- A beam slides out of the machine's frame by 400 mm. One collar on each side of the beam ends that travel by running into a slot in a frame lug.
- Datum: the beam's side face, on the axis of a 29.95 mm cross bar. The bar ends 15.5 mm out from that face.
- An M10 screw in the bar's end, with a 38 mm washer, must clamp the collar against the beam.
- The frame lug is 12 mm thick and starts 10 mm out from the face. Its slot is cut to suit the collar, up to 50 mm high, and the washer must pass into it untouched.
- Load: the wheels can push with 3 kN, possibly all on one side, at creeping speed.
- Grit and rain.
- Needed: 300 a year.

The collar has to reach the lug, take the blow and leave the washer out of it. A plain ring turned from C45 hollow bar does all three, and its round rim needs no setting to an angle.

Length comes first. At 16 mm the collar stands 0.5 mm beyond the bar's end, so the screw clamps the collar and not the bar. It also reaches 6 mm across the lug's thickness.

The outside is 42 mm, 2 mm larger all round than the 38 mm washer, so the collar always lands first. With a 30.1 mm bore the wall is about 6 mm, backed by the solid bar, and 3 kN goes straight through into it. The bore slips over the bar by hand. Edges have 0.5 mm chamfers, and zinc plating keeps rust off.

The model, in FreeCAD:

```python
"""Stop collar."""

import FreeCAD as App
import Part
from FreeCAD import Vector

PIN = 30
STOP_COLLAR = (42, 16)


def make_spacer(bore, d, length, edge=0.5):
    ring = Part.makeCylinder(d / 2, length).cut(Part.makeCylinder(bore / 2, length))
    rims = [e for e in ring.Edges if isinstance(e.Curve, Part.Circle)]
    return ring.makeChamfer(edge, rims)


result = make_spacer(PIN + 0.1, *STOP_COLLAR)
Part.show(result)
```
